In the DC compartment of a 48 V power unit, heavy copper and two contactors need a base, about 3 kg in all. Depths run from the case's rear plane, widths from its middle, heights from the compartment's middle. The base's upper face must lie at -37 mm, because 50 mm insulators on it carry bars at +13 mm. They take M8 bolts from below, at depth and width 90/-15, 90/52 and 130/170 mm. The contactors have M4 feet at a depth of 110 mm and widths of ±75 and ±135 mm. The side walls are 434.6 mm apart inside. Rivet holes of 3.3 mm lie at depths of 85, 110 and 135 mm and heights of -25, -27 and -25 mm. Upright bars limit the depth to between 48 and 166 mm. Yearly: 2,000.

The base spans from wall to wall as a folded tray, 84 mm deep, in 2 mm galvanised steel. Its ends turn up 22 mm to meet the rivet holes.

A flat sheet would sag: 30 N at mid-span bends an 84 × 2 mm strip by 4.4 mm. Turning the front and rear edges down 14 mm raises its second moment of area from 56 to about 2,460 mm⁴, and the sag falls to 0.1 mm. The same flanges stand deeper than the bolt heads under the insulators.

Three 9 mm holes take the insulators' M8 bolts. The contactors are fixed from above, so the base has four tapped M4 collars, drawn downward to leave its upper face flat. They give 3.7 mm of thread without loose nuts.

Holes, collars and outline are punched in one setting, then four folds, with reliefs at the corners, finish the piece.

The model, in CadQuery:

```python
"""Deck. Depth runs along x and width along y, as in the brief; z = 0 is the sheet's underside, at a height of -39 mm."""

import cadquery as cq

T, THICK = 1.2, 2  # sheet gauges; the inside bend radius is one thickness
HALF = 220
RELIEF = 0.6
COLLAR = 1.7  # height of a tapped collar
SUNK = 1.5
INSIDE = HALF - T - SUNK  # inner face of a wall's sunk field
RIVET_HOLE = 3.3
DECK_RIVETS = [(85, -25), (110, -27), (135, -25)]
BOLT_HOLE = 9
RISER_Y = 15
DECK_X = (68, 152)
DECK_V = -39
BUS_X = 90
LOAD_X = 130
CONTACTOR_Y = 105
CONTACTOR_FEET = 30
MAIN_Y = 52
BATTERY_Y = 170
POSTS = [(BUS_X, -RISER_Y), (BUS_X, MAIN_Y), (LOAD_X, BATTERY_Y)]
FEET = [((BUS_X + LOAD_X) / 2, s * CONTACTOR_Y + k * CONTACTOR_FEET) for s in (-1, 1) for k in (-1, 1)]


def channel(length, width, height, t):
    """A folded channel along x, open upward, with its base on z = 0."""
    base = (True, True, False)
    inner = (
        cq.Workplane("XY", origin=(0, 0, t))
        .box(length, width - 2 * t, height, centered=base)
        .edges("|X and <Z")
        .fillet(t)
    )
    return (
        cq.Workplane("XY")
        .box(length, width, height, centered=base)
        .edges("|X and <Z")
        .fillet(2 * t)
        .cut(inner)
    )


DECK_HOLES = [(x, v - DECK_V) for x, v in DECK_RIVETS]

back = 2 * THICK + RELIEF  # corner relief
width = DECK_X[1] - DECK_X[0]
middle = sum(DECK_X) / 2

# flanges at the side walls turn up, those at the front and rear turn down
sides = channel(width - 2 * back, 2 * INSIDE, 22, THICK).translate((middle, 0, 0))
ends = (
    channel(2 * (INSIDE - back), width, 14, THICK)
    .rotate((0, 0, 0), (1, 0, 0), 180)
    .rotate((0, 0, 0), (0, 0, 1), 90)
    .translate((middle, 0, THICK))
)

# tapped collars, drawn down through the sheet
top = cq.Workplane("XY", origin=(0, 0, THICK))
collars = top.pushPoints(FEET).circle((4 + THICK) / 2).extrude(-(THICK + COLLAR))

deck = (
    sides.union(ends)
    .union(collars)
    .copyWorkplane(top)
    .pushPoints(FEET)
    .hole(4)
    .copyWorkplane(top)
    .pushPoints(POSTS)
    .hole(BOLT_HOLE)
    # rivet holes through both side flanges
    .copyWorkplane(cq.Workplane("XZ", origin=(0, -INSIDE, 0)))
    .pushPoints(DECK_HOLES)
    .hole(RIVET_HOLE)
)

result = deck
```
